Background: this plate roofs a round delivery robot's drive bay and carries its tower and electronics.

Requirements (mm; origin at centre, y rearward):
- Fit inside radius 267; weigh under 4 kg.
- Posts, M6 clearance: (±100, −86), (±100, 72), (±135, 50).
- Tower feet, M6 threads: (±135, −140), (±135, −55); 40 Nm each.
- Scanner head, 52 across: (0, −210). Floor sensors on brackets, 32 x 16 over all, hang through at (±95, −199).
- 36 mm grommets: (±42, 84), (0, −128).
- M4 threads: radius 254, ±58° and ±82° from front, ±25° and ±82° from rear; radius 222, ±35° and ±88° from rear; (±190, −35), (±115, 160), (±165.4, 176), (±214.7, 110.5), (±45, −210), (±85, −180), (±105, −180), (±72, 143), (±72, 213), (±80, ±72).
- 4.2 mm standoffs: (±93, −78), (±93, 22), (−8, −6).
- No glare into the scanner's slot below.
- 200 yearly.

One flat plate can take every one of these fixings if it is thick enough to be tapped. At 6 mm an M6 thread has one diameter of depth, enough for the tower's feet without nuts underneath.

The mass limit decides the material. A 528 mm disc of 6 mm aluminium weighs about 3.4 kg with its openings; in steel it would weigh about 10.

The radius of 264 mm leaves 3 mm to the cover. The scanner's hole is 56 mm, 2 mm clear of the head all round, and the two openings that the floor sensors hang through are 38 x 22 mm with rounded corners.

Laser cutting makes outline and large openings in one pass; a jig then guides the drills and taps. The plate is powder coated in matt carbon black, which sends little of the scanner's infrared light back; a gloss black would still mirror it at shallow angles. The threads and the standoffs' holes are plugged during coating, as powder would make them too tight.

The model, in CadQuery:

```python
"""Top plate."""

import math

import cadquery as cq

SIDES = (1, -1)
CLEAR = {3: 3.4, 4: 4.5, 5: 5.5, 6: 6.6, 8: 9}
STANDOFF_D = 4.2  # clinch standoff M3
BLOCK_R = 254
FRONT_BLOCKS = (-82, -58, 58, 82)
REAR_BLOCKS = (-82, -25, 25, 82)
LINER_SCREW_R = 222
LINER_SCREWS = (-88, -35, 35, 88)
DECK_POSTS = [(side * x, y) for side in SIDES for x, y in ((190, -35), (115, 160))]
TOP_T, TOP_R = 6, 264
POSTS = [(side * 100, y) for side in SIDES for y in (-86, 72)]
GUIDE_X, GUIDE_Y = 135, 50  # two more posts, under the rear ends of the tower's feet
GUIDES = [(side * GUIDE_X, GUIDE_Y) for side in SIDES]
SHELF_HOLES = (160, 144)
FOOT_SCREWS_Y = (-140, -55)
FLOOR_EYE = (95, -205, 224)
FLOOR_SCREWS = 20
FLOOR_OPENING, FLOOR_OPENING_Y, FLOOR_FOOT_Y = (38, 22), -200, -180
SCANNER_Y = -210
SCANNER_HEAD = (52, 196)
SCANNER_FEET = 90
GROMMETS = [(42, 84), (-42, 84), (0, -128)]
GROMMET_HOLE = 36
BOARD_INSET = 5
POWER_BOARD, POWER_AT, POWER_PROP = (196, 110), (0, -28), (-8, 22)  # a fifth standoff bears the push on the fuses
COMPUTER_Y = 178
COMPUTER_HOLES = (144, 70)
SPEAKER_R = 238
SPEAKER_ANGLE = 53
SPEAKER_HOLES = 82


def turned(x, y, angle):
    """A point turned about the centre of the plate."""
    a = math.radians(angle)
    return (x * math.cos(a) - y * math.sin(a), x * math.sin(a) + y * math.cos(a))


def ring_spot(angle, r, rear=False):
    """A point on the base, at an angle from the front or the rear."""
    return turned(0, -r, angle + 180 * rear)


def corners(w, h, centre=(0, 0)):
    return [(centre[0] + a * w / 2, centre[1] + b * h / 2) for a in SIDES for b in SIDES]


def pair(pitch, centre=(0, 0)):
    return [(centre[0] + side * pitch / 2, centre[1]) for side in SIDES]


RING_SPOTS = [*(ring_spot(a, BLOCK_R) for a in FRONT_BLOCKS), *(ring_spot(a, BLOCK_R, True) for a in REAR_BLOCKS)]
LINER_SPOTS = [ring_spot(a, LINER_SCREW_R, True) for a in LINER_SCREWS]
SPEAKER_SPOTS = [turned(x, y, side * SPEAKER_ANGLE) for side in SIDES for x, y in pair(SPEAKER_HOLES, (0, SPEAKER_R))]
SCANNER_SPOTS = pair(SCANNER_FEET, (0, SCANNER_Y))
FLOOR_SPOTS = [spot for side in SIDES for spot in pair(FLOOR_SCREWS, (side * FLOOR_EYE[0], FLOOR_FOOT_Y))]
FOOT_SPOTS = [(side * GUIDE_X, y) for side in SIDES for y in FOOT_SCREWS_Y]


def board_holes(size, centre=(0, 0)):
    return corners(size[0] - 2 * BOARD_INSET, size[1] - 2 * BOARD_INSET, centre)


POWER_SPOTS = [*board_holes(POWER_BOARD, POWER_AT), (POWER_AT[0] + POWER_PROP[0], POWER_AT[1] + POWER_PROP[1])]
SCREW_SPOTS = [
    *RING_SPOTS,
    *LINER_SPOTS,
    *DECK_POSTS,
    *SPEAKER_SPOTS,
    *SCANNER_SPOTS,
    *FLOOR_SPOTS,
    *corners(*COMPUTER_HOLES, (0, COMPUTER_Y)),
    *corners(*SHELF_HOLES),
]

floor_openings = (
    cq.Workplane("XY")
    .pushPoints([(side * FLOOR_EYE[0], FLOOR_OPENING_Y) for side in SIDES])
    .rect(*FLOOR_OPENING)
    .extrude(TOP_T)
    .edges("|Z")
    .fillet(4)
)

plate = (
    cq.Workplane("XY")
    .circle(TOP_R)
    .extrude(TOP_T)
    .cut(floor_openings)
    .faces(">Z")
    .workplane(origin=(0, 0, TOP_T))
    .pushPoints([(0, SCANNER_Y)])
    .hole(SCANNER_HEAD[0] + 4)
    .pushPoints(GROMMETS)
    .hole(GROMMET_HOLE)
    .pushPoints(POSTS + GUIDES)
    .hole(CLEAR[6])
    .pushPoints(FOOT_SPOTS)
    .hole(6)
    .pushPoints(SCREW_SPOTS)
    .hole(4)
    .pushPoints(POWER_SPOTS)
    .hole(STANDOFF_D)
)

result = plate
```
